- Job: back the soft contact edge on a robot's plastic bumper, so that a touch squeezes the edge and doesn't dent the shell.
- Datum: centre plane, the shell's inner front face, and the deck's underside.
- Shell's inner face in plan: straight to 150 mm each side, then to a corner 490 mm out and 37 mm back, radius about 161 mm, then straight rearward.
- Contact edge: outside the shell, from 1 to 26 mm below the deck, ending 221 mm back.
- Support: deck tongues 40 mm wide at 0, 200 and 350 mm each side, and one on each flank 137 mm back.
- Passing through, 12 to 14 mm below the deck: an 11 mm collar 83 mm out on each side, and the edge's 4 mm lead 197 mm back. The collar's glued pad, 20 mm across, takes up the first 1.7 mm behind the shell.
- Load: 480 N over 80 mm, anywhere along the front.
- Wet, outdoors; 200 a year.

A flat bar stood on edge follows the shell with few bends and needs no tool of its own, so I bend 25 x 6 mm S235. Its height matches the contact edge. It runs about 2 mm inside the shell, welded under the deck's tongues.

The longest clear span on the straight front is 160 mm, and the collar's hole lies near its middle. The hole is 14 mm and leaves 11 mm of the bar's height. It sits at mid-height, about 0.6 mm below the collar's axis, so the collar has 0.9 mm of room above and 2.1 mm below. Taken as simply supported, the load bends it there with up to 13.7 N m: 13,700 / 66 mm³ = 208 MPa, under the 235 MPa yield. The bar runs on over its supports, which lowers this.

The same 14 mm hole passes the lead on the flank. Both flanks have it, so the beam is symmetrical and can't be fitted the wrong way round.

The part in CadQuery (millimetres):

```python
"""Bumper beam. Flat bar 2 behind the bumper's shell, which takes the safety edge's push into the deck; its plan lies in XZ.

z runs to the rear and y down. The centre plane is x = 0, the shell's inner front face z = -657.3, the deck's underside y = -12.5.
"""

import math
import cadquery as cq

BUMPER_PLAN = [(150, -661, 600), (494, -624, 165), (494, -340)]
EDGE_END_Y = -436
BEAM_T, BEAM_H, BEAM_INSET, BEAM_HOLE = 6, 25, 9, 14  # the steel bar behind the edge
STRAP_PITCH = 26
FAR = 1500


def paired(half):
    """A symmetric outline from its half at positive u."""
    return [*half, *((-x, y) for x, y in reversed(half))]


def bumper_block(d):
    """The bumper's plan moved in by d, as a block of the beam's height that ends at the beam's ends."""
    (kink_x, front, kink_r), (flank, corner_y, corner_r), _ = BUMPER_PLAN
    lean = math.atan2(corner_y - front, flank - kink_x)
    kink = (kink_x - d * math.tan(lean / 2), front + d)
    corner = (flank - d, corner_y + d * math.tan((math.pi / 2 - lean) / 2))
    return (
        cq.Workplane("XZ")
        .polyline(paired([kink, corner, (flank - d, EDGE_END_Y - 4)]))
        .close()
        .extrude(BEAM_H / 2, both=True)
        .edges("|Y and (not <Z) and (not >Z)").fillet(corner_r - d)
        .edges("|Y and <Z").fillet(kink_r - d)
    )


beam = bumper_block(BEAM_INSET - BEAM_T / 2).cut(bumper_block(BEAM_INSET + BEAM_T / 2))

# the bumper's front bonding nuts and the edge's lead pass through the beam
nut, wire = 70 + STRAP_PITCH / 2, EDGE_END_Y - 24
front = BUMPER_PLAN[0][1] + BEAM_INSET
nut_holes = (
    cq.Workplane("XY", origin=(0, 0, front - BEAM_T / 2))
    .pushPoints([(-nut, 0), (nut, 0)])
    .circle(BEAM_HOLE / 2)
    .extrude(2 * BEAM_T, both=True)
)
lead_holes = cq.Workplane("YZ", origin=(0, 0, wire)).circle(BEAM_HOLE / 2).extrude(FAR, both=True)

result = beam.cut(nut_holes).cut(lead_holes)
```
